- Opens, sets and shuts the gas path in a hand valve for vacuum or purge gas. Venting must start gently, yet full opening may take no more than 20 seconds.
- Datum: z forward from the back of the oven's front panel.
- The brass valve body has a seat, the sharp edge of a 4 mm bore, at z = -22. In front of it is a 7.25 mm bore, from which gas leaves sideways at z = -18. An M8 x 0.75 thread runs from z = -12.5 to 3.
- From z = 3 to 15 there are two washers of 6.2 mm bore with a PTFE ring between them, which seals on a 6 mm shaft. The rear washer must stop the travel after eight turns.
- A nut with a 6.5 mm bore ends at z = 17.
- A handwheel with a 6.1 mm bush sits from z = 18.5; its set screw presses at z = 22.5.
- Air, nitrogen and water vapour.
- 1000 a year, two per oven.

Gentle venting asks for a slow start, and quick opening for few turns. A slim cone on a fine thread gives both.

- The needle slopes 1 in 3 and meets the 4 mm seat at z = -22. A quarter turn lifts it 0.19 mm and frees about π × 4 × 0.19 / 3 = 0.8 mm², 6% of the bore.
- Eight turns lift it 6 mm. Its tip, 3 mm beyond the seat when shut, then stands 3 mm clear.
- Behind the cone the needle is 5.5 mm thick. The space round it in the 7.25 mm bore is 17.5 mm², more than the seat's 12.6.
- The thread is 8 mm long and ends at z = -3. Its shoulder meets the washer after 6 mm, so the stem cannot be screwed out.
- The 6 mm shank has a flat, 8 mm long, so the set screw cannot slip.
- 303 turns well, resists damp gas and does not gall in brass. Needle and thread are cut in one chucking, so the cone runs true to the seat.

The part in OpenSCAD (millimetres):

```openscad
// Valve stem.

$fn = 96;

SPINDLE_FLAT = 4.6;
ORIFICE = 4;
SEAT_Z = -22;
STEM_D = 6;
STEM_THREAD = 8;
STEM_PITCH = 0.75;
STEM_THREAD_L = 8;
NEEDLE_D = 5.5;
TURNS = 8;
GLAND_Z = 3;
THREAD_TOP = GLAND_Z - TURNS * STEM_PITCH;
NEEDLE_TIP = SEAT_Z - 3;
CENTRE_D = 1.6;
WHEEL_Z = 18.5;
STEM_END = 26.5;
THREAD_CHAMFER = 0.5;
eps = 0.01;

// Revolves an outline of [radius, z].
module turned(points) {
    rotate_extrude() polygon(points);
}

module stem() {
    thread_end = THREAD_TOP - STEM_THREAD_L;

    difference() {
        turned([
            // the needle, sloped 1 in 3
            [0, NEEDLE_TIP],
            [ORIFICE / 2 - 1, NEEDLE_TIP],
            [NEEDLE_D / 2, SEAT_Z + 1.5 * (NEEDLE_D - ORIFICE)],
            [NEEDLE_D / 2, thread_end],
            // the thread
            [STEM_THREAD / 2 - THREAD_CHAMFER, thread_end],
            [STEM_THREAD / 2, thread_end + THREAD_CHAMFER],
            [STEM_THREAD / 2, THREAD_TOP],
            // the spindle, with a centre in its end
            [STEM_D / 2, THREAD_TOP],
            [STEM_D / 2, STEM_END],
            [CENTRE_D / 2, STEM_END],
            [0, STEM_END - CENTRE_D / 2 / tan(30)]
        ]);

        // the flat for the wheel
        translate([-STEM_D / 2 - eps, SPINDLE_FLAT - STEM_D / 2, WHEEL_Z])
            cube([STEM_D + 2 * eps, STEM_D, STEM_END - WHEEL_Z + eps]);
    }
}

stem();
```
